- The boom of a hose support is a steel pipe, 26.9 mm outside with a 2.6 mm wall. A balancer hangs from an eye nut at its tip.
- The eye nut is held by an M8 screw that passes vertically through the pipe, 22 mm from its end. When the screw is tightened, the pipe must not be squeezed flat.
- This part supports the pipe there and closes its open end against spatter and dust.
- Hanging load: 4 kg, plus 30 N of hose pull.
- It is fixed for life and never taken out.
- 300 a year.

A solid core carries the screw's clamping force from one side of the pipe to the other. A thin end cap would close the pipe but leave its walls free to cave in.

The pipe's bore is 21.7 mm. The plug is 21.4 mm, and this 0.3 mm of play is too little for pipe as delivered: a wall 10% too thick, which is within the usual tolerance, narrows the bore to 21.2 mm, and a welded pipe may have a seam inside as well. The boom's designer is therefore asked to have the pipe's end bored out to 21.7 mm, 45 mm deep, before the plug goes in. The plug is drawn to suit that bore and ends 1 mm short of its floor. The plug is 44 mm long, which puts the screw at its middle with 17.5 mm of metal on each side of the hole along the plug.

The cross hole is 9 mm for the M8 screw and leaves 6.2 mm on either flank.

Mild steel S235, turned from bar, welds to the boom without trouble. Both ends have a 1 mm chamfer. One leads the plug in; the other, flush with the pipe's end, gives the weld a groove.

The model, in FreeCAD:

```python
"""Boom plug."""

import FreeCAD as App
import Part
from FreeCAD import Vector

CLEAR = {3: 3.4, 4: 4.5, 5: 5.5, 6: 6.6, 8: 9, 10: 11, 12: 13.5}

BOOM_D = 26.9
BOOM_WALL = 2.6
PLUG_R, PLUG_LENGTH = BOOM_D / 2 - BOOM_WALL - 0.15, 44  # closes the boom's tip, which must be bored out for it first, and bears the eye nut's screw

plug = Part.makeCylinder(PLUG_R, PLUG_LENGTH)
plug = plug.makeChamfer(1, [e for e in plug.Edges if isinstance(e.Curve, Part.Circle)])

# eye nut screw
hole = Part.makeCylinder(CLEAR[8] / 2, 2 * PLUG_R + 1, Vector(-PLUG_R - 0.5, 0, PLUG_LENGTH / 2), Vector(1, 0, 0))
plug = plug.cut(hole)

result = plug
Part.show(result)
```
